A racing quadcopter often lands nose first on rough ground, and this piece takes the scrapes in place of the body's bottom plate. It lies flat under that plate on two M3 screws 31 mm apart, which also hold posts above.

From the midpoint between the screws, the bottom plate reaches 15.2 mm forward and about 19 mm to each side. Two slots in it, 6.2 × 2.6 mm, are centred 8.3 mm forward and 10.85 mm to each side. They hold the tabs of camera plates, and their undersides should be closed. Between the slots the bottom plate has two lightening windows.

The ground is 5.5 mm below the bottom plate, and screw heads 1.65 mm high must fit in that space too. Assembly lowers the piece over upright screws. 5,000 are needed a year.

Ground clearance sets the thickness. Of the 5.5 mm available, 2 mm of sheet and 1.65 mm of screw head leave 1.85 mm. The heads are still the lowest points, so a hard landing can reach them; the doubler guards the plate's face and edge.

At the front it stands about 1.2 mm beyond the bottom plate, so its edge meets a low obstacle before the plate's does. It runs solid under both camera slots and closes them. Two windows follow those in the plate above and save weight.

It is routed from 2 mm phenolic laminate to prove the fit, and from carbon-epoxy for flight. Both rims are chamfered 0.4 mm. The 3.2 mm holes have a 0.3 mm lead-in underneath, where the upright screws enter.

CAD program (FreeCAD, mm):

```python
"""Nose doubler. The nose points to -y, the midpoint between the screws is at (0, -69), and the underside lies on z = 0."""

import math

import FreeCAD as App
import Part
from FreeCAD import Vector

DOUBLER_T = 2
EDGE_BREAK = 0.4
NOSE_POST = (15.5, -69)
M3_HOLE = 3.2
LEAD_IN = 0.3  # on the holes, which are lowered over the screws
SINK_ANGLE = 90
NOSE_WINDOW = [(1.3, -70, 1), (9.6, -68.6, 1), (5.8, -78.2, 1.5), (1.4, -78.8, 1)]
NOSE_DOUBLER = [(0, -84.3, 20), (6.3, -83.2, 1.5), (9.3, -86.2, 2.5), (18.2, -80.3, 15), (20.6, -67, 2.5), (13.5, -61, 2),
                (0, -66.5, 2)]  # rear edge


def both_sides(points):
    return [(side * x, y) for x, y in points for side in (1, -1)]


def mirrored(corners):
    return [(-x, y, r) for x, y, r in reversed(corners)]


def symmetric(half):
    """The whole outline from its +x half."""
    return half + [c for c in mirrored(half) if c[0]]


def pairs(windows):
    return [w for window in windows for w in (window, mirrored(window))]


def profile(corners):
    """The face of the polygon through the corners, each rounded to its radius."""
    points = [Vector(x, y, 0) for x, y, r in corners]
    arcs = []
    for i, corner in enumerate(points):
        r = corners[i][2]
        to_last = (points[i - 1] - corner).normalize()
        to_next = (points[(i + 1) % len(points)] - corner).normalize()
        half_angle = to_last.getAngle(to_next) / 2
        inward = (to_last + to_next).normalize()
        setback = r / math.tan(half_angle)
        arcs.append((corner + to_last * setback,
                     corner + inward * (r / math.sin(half_angle) - r),
                     corner + to_next * setback))
    edges = []
    for i, (start, middle, end) in enumerate(arcs):
        edges.append(Part.Arc(start, middle, end).toShape())
        edges.append(Part.LineSegment(end, arcs[(i + 1) % len(arcs)][0]).toShape())
    return Part.Face(Part.Wire(edges))


def both_rims(plate):
    return [e for e in plate.Edges if abs(e.Vertexes[0].Z - e.Vertexes[-1].Z) < 1e-6]


def lead_in_holes(points, d):
    """Screw holes through a plate that lies on z = 0, chamfered on its underside."""
    depth = LEAD_IN / math.tan(math.radians(SINK_ANGLE / 2))
    holes = []
    for x, y in points:
        holes.append(Part.makeCylinder(d / 2, DOUBLER_T, Vector(x, y, 0)))
        holes.append(Part.makeCone(d / 2 + LEAD_IN, d / 2, depth, Vector(x, y, 0)))
    return holes


NOSE_POSTS = both_sides([NOSE_POST])

doubler = profile(symmetric(NOSE_DOUBLER)).extrude(Vector(0, 0, DOUBLER_T))
doubler = doubler.makeChamfer(EDGE_BREAK, both_rims(doubler))
doubler = doubler.cut([profile(w).extrude(Vector(0, 0, DOUBLER_T)) for w in pairs([NOSE_WINDOW])])
doubler = doubler.cut(lead_in_holes(NOSE_POSTS, M3_HOLE))

result = doubler
Part.show(result)
```
